Please design the base of a small racing quadcopter. It joins four motors, an electronics stack and an upright guard. We need 5,000 a year, cheap enough to scrap after a crash.

The datum is the stack's centre, with x toward the tail.

- Motors: at (-40.5, ±52.5) and (41, ±49), 14 mm across. Each foot has four M2 threads on a 9 mm circle, on the x and y axes. A 3.2 mm clip and the shaft end project 1.5 mm below the foot. Each motor lifts 2.8 N.
- Stack: M2 posts on a 20 mm square.
- Guard: 2 mm thick uprights with square-cornered tabs 4.2 mm long, centred at x = -26.3 and 21.4, y = ±10.5. M2 threads at (-28.5, 0) and (23, 0) pull it down, with up to 45 N on either.
- A 65 g battery lies flat against the underside.

Use is outdoors and dry. Electrical parts pass within 1 mm of the top face.

Everything meets one flat face, so this is a single X routed from 3 mm sheet. Phenolic laminate is cheap and insulates under the nearby electrical parts. It is less stiff than carbon sheet, which I accept for the price.

The arms are 9 mm wide. The front motor sits about 47 mm out from the body: 2.8 x 47/(9 x 3²/6) = 9.7 MPa, which is low. Round pads of 16 mm stand 1 mm outside the motors, and 5 mm fillets blend them into the arms. A 4.5 mm centre hole clears the clip and shaft end.

The six screw holes along the body are countersunk from below, so the battery lies flat. One set-up with the underside up cuts everything.

The tab slots are 4.5 x 2.3 mm, 0.3 larger than the tabs. Reliefs of 1.2 mm at their corners let square tabs in, since a router leaves round corners. Four triangular windows between diagonal braces save about 0.8 g at the centre.

The part in FreeCAD (millimetres):

```python
"""Bottom plate."""

import math
import FreeCAD as App
import Part
from FreeCAD import Vector

M2_CLEAR = 2.2
SINK_D = 4.4
PLATE_T = 3
FRONT_MOTOR, REAR_MOTOR = (-40.5, 52.5), (41, 49)  # the right-hand pair
ARM_W, PAD_D, PAD_HOLE = 9, 16, 4.5
NOSE_X, TAIL_X, WAIST = -32, 26.7, 15.4
BODY = [(NOSE_X, 12.4), (-15, 17.3), (-12, WAIST), (12, WAIST), (24, 24), (20, 13.5), (TAIL_X, 12.7)]
BLENDS = {(NOSE_X, 12.4): 3.5, (-18, 16.4): 3, (-6, WAIST): 6, (7, WAIST): 6, (22.4, 19.7): 10, (20, 13.5): 1.1, (TAIL_X, 12.7): 2}  # corner: radius
PAD_BLEND = 5
STACK_PITCH = 20  # the 20 x 20 M2 flight stack standard
WINDOW, BRACE_W, CORNER_R = 17.4, 2.2, 0.6
VENT_X = -17.8
VENT = [(5.2, 5.2), (-2.6, 6.2), (-6.1, -0.6), (-3.8, -2.6), (-1.5, -0.6), (0.3, 3.1)]  # one of two commas round VENT_X
SLOT_PLAY, RELIEF_D = 0.3, 1.2
SIDE_T, CAGE_W = 2, 19  # the guard's uprights: their thickness, and the gap between them
TAB_L, FRONT_LEG_X, REAR_LEG_X = 4.2, -24.2, 19.3
TAB_X = (FRONT_LEG_X - TAB_L / 2, REAR_LEG_X + TAB_L / 2)
NOSE_BLOCK_X = -28.5
TAIL_BLOCK_X = 23
MOTOR_PCD = 9
ROTORS = {  # place, hand (1 anticlockwise from above), heading of the first blade
    "front left": ((FRONT_MOTOR[0], -FRONT_MOTOR[1]), -1, 90),
    "front right": (FRONT_MOTOR, 1, 308),
    "rear right": (REAR_MOTOR, -1, 234),
    "rear left": ((REAR_MOTOR[0], -REAR_MOTOR[1]), 1, 10)}
POSTS = [(x * STACK_PITCH / 2, y * STACK_PITCH / 2) for x in (-1, 1) for y in (-1, 1)]
ORIGIN, UP = Vector(0, 0, 0), Vector(0, 0, 1)


def bearing_of(place):
    return math.degrees(math.atan2(place[1], place[0]))


def corner(solid, place):
    """The upright edge nearest to a place in plan."""
    middle = Vector(place[0], place[1], PLATE_T / 2)
    return min(solid.Edges, key=lambda e: e.CenterOfMass.distanceToPoint(middle))


def prism(curves):
    wire = Part.Wire([c.toShape() for c in curves])
    return Part.Face(wire).extrude(UP * PLATE_T)


def polygon_prism(points):
    points = [Vector(x, y, 0) for x, y in points]
    return Part.Face(Part.makePolygon(points + points[:1])).extrude(UP * PLATE_T)


def round_arc(centre, start, end):
    """The shorter arc about centre from start to end."""
    middle = ((start - centre) + (end - centre)).normalize()
    return Part.Arc(start, centre + middle * (start - centre).Length, end)


def make_arm(place):
    """An arm with its motor pad, the neck blended."""
    reach, half, pad_r = math.hypot(*place), ARM_W / 2, PAD_D / 2
    pad = Vector(reach, 0, 0)
    blend_y = half + PAD_BLEND
    blend_x = reach - math.sqrt((pad_r + PAD_BLEND) ** 2 - blend_y ** 2)
    centre = Vector(blend_x, blend_y, 0)
    on_arm = Vector(blend_x, half, 0)
    on_pad = pad + (centre - pad).normalize() * pad_r
    centre_2, on_arm_2, on_pad_2 = [Vector(p.x, -p.y, 0) for p in (centre, on_arm, on_pad)]
    arm = prism([
        Part.LineSegment(Vector(0, -half, 0), on_arm_2),
        round_arc(centre_2, on_arm_2, on_pad_2),
        Part.Arc(on_pad_2, Vector(reach + pad_r, 0, 0), on_pad),
        round_arc(centre, on_pad, on_arm),
        Part.LineSegment(on_arm, Vector(0, half, 0)),
        Part.LineSegment(Vector(0, half, 0), Vector(0, -half, 0))])
    return arm.rotated(ORIGIN, UP, bearing_of(place))


def plate_outline():
    body = polygon_prism([(x, -y) for x, y in BODY] + BODY[::-1])
    arms = [make_arm(place) for place, _, _ in ROTORS.values()]
    outline = body.multiFuse(arms).removeSplitter()
    for (x, y), radius in BLENDS.items():
        outline = outline.makeFillet(radius, [corner(outline, (x, y)), corner(outline, (x, -y))])
    return outline


def make_comma():
    p = [Vector(x, y, 0) for x, y in VENT]
    outer, inner = Part.Circle(p[0], p[1], p[2]), Part.Circle(p[4], p[5], p[0])
    # the tip's rounding lies inside the outer circle and outside the inner one
    outer_r, inner_r = outer.Radius - CORNER_R, inner.Radius + CORNER_R
    across = inner.Center - outer.Center
    gap = across.Length
    across.normalize()
    along = (outer_r ** 2 - inner_r ** 2 + gap ** 2) / (2 * gap)
    aside = math.sqrt(outer_r ** 2 - along ** 2)
    centre = outer.Center + across * along + Vector(-across.y, across.x, 0) * aside
    on_outer = outer.Center + (centre - outer.Center).normalize() * outer.Radius
    on_inner = inner.Center + (centre - inner.Center).normalize() * inner.Radius
    return prism([
        Part.Arc(on_outer, p[1], p[2]),
        Part.Arc(p[2], p[3], p[4]),
        Part.Arc(p[4], p[5], on_inner),
        round_arc(centre, on_inner, on_outer)])


def plate_windows():
    comma = make_comma()
    side, apex = WINDOW / 2, BRACE_W / math.sqrt(2)
    window = polygon_prism([(apex, 0), (side, apex - side), (side, side - apex)])
    uprights = [e for e in window.Edges if abs(e.CenterOfMass.z - PLATE_T / 2) < 1e-6]
    window = window.makeFillet(CORNER_R, uprights)
    windows = [window.rotated(ORIGIN, UP, angle) for angle in (0, 90, 180, 270)]
    vents = [comma.rotated(ORIGIN, UP, angle).translated(Vector(VENT_X, 0, 0)) for angle in (0, 180)]
    return windows + vents


def make_slot(x, y):
    a, b = (TAB_L + SLOT_PLAY) / 2, (SIDE_T + SLOT_PLAY) / 2
    r = RELIEF_D / 2
    curves = []
    for s in (1, -1):
        p = [Vector(x + s * u, y + s * v, 0) for u, v in (
            (-a, -b), (r - a, -b - r), (2 * r - a, -b),
            (a - 2 * r, -b), (a - r, -b - r), (a, -b), (a, b))]
        # dog-bone corners let the square tabs in
        curves += [Part.Arc(p[0], p[1], p[2]), Part.LineSegment(p[2], p[3]),
                   Part.Arc(p[3], p[4], p[5]), Part.LineSegment(p[5], p[6])]
    return prism(curves)


def make_hole(place, diameter):
    return Part.makeCylinder(diameter / 2, PLATE_T + 2, Vector(place[0], place[1], -1))


SLOTS = [(x, side * (CAGE_W + SIDE_T) / 2) for x in TAB_X for side in (-1, 1)]
SUNK_HOLES = [*POSTS, (NOSE_BLOCK_X, 0), (TAIL_BLOCK_X, 0)]
FOOT_HOLES = [(MOTOR_PCD / 2 * a, MOTOR_PCD / 2 * b) for a, b in ((1, 0), (0, 1), (-1, 0), (0, -1))]
MOTOR_HOLES = [(x + a, y + b) for (x, y), _, _ in ROTORS.values() for a, b in FOOT_HOLES]

plate = plate_outline()
plate = plate.cut(plate_windows() + [make_slot(x, y) for x, y in SLOTS])
holes = [make_hole(place, PAD_HOLE) for place, _, _ in ROTORS.values()]
holes += [make_hole(place, M2_CLEAR) for place in MOTOR_HOLES + SUNK_HOLES]
plate = plate.cut(holes)
sink_depth = (SINK_D - M2_CLEAR) / 2  # 90 degree heads
sinks = [Part.makeCone(SINK_D / 2, M2_CLEAR / 2, sink_depth, Vector(x, y, 0)) for x, y in SUNK_HOLES]
plate = plate.cut(sinks)  # flush, for the battery lies here

result = plate
Part.show(result)
```
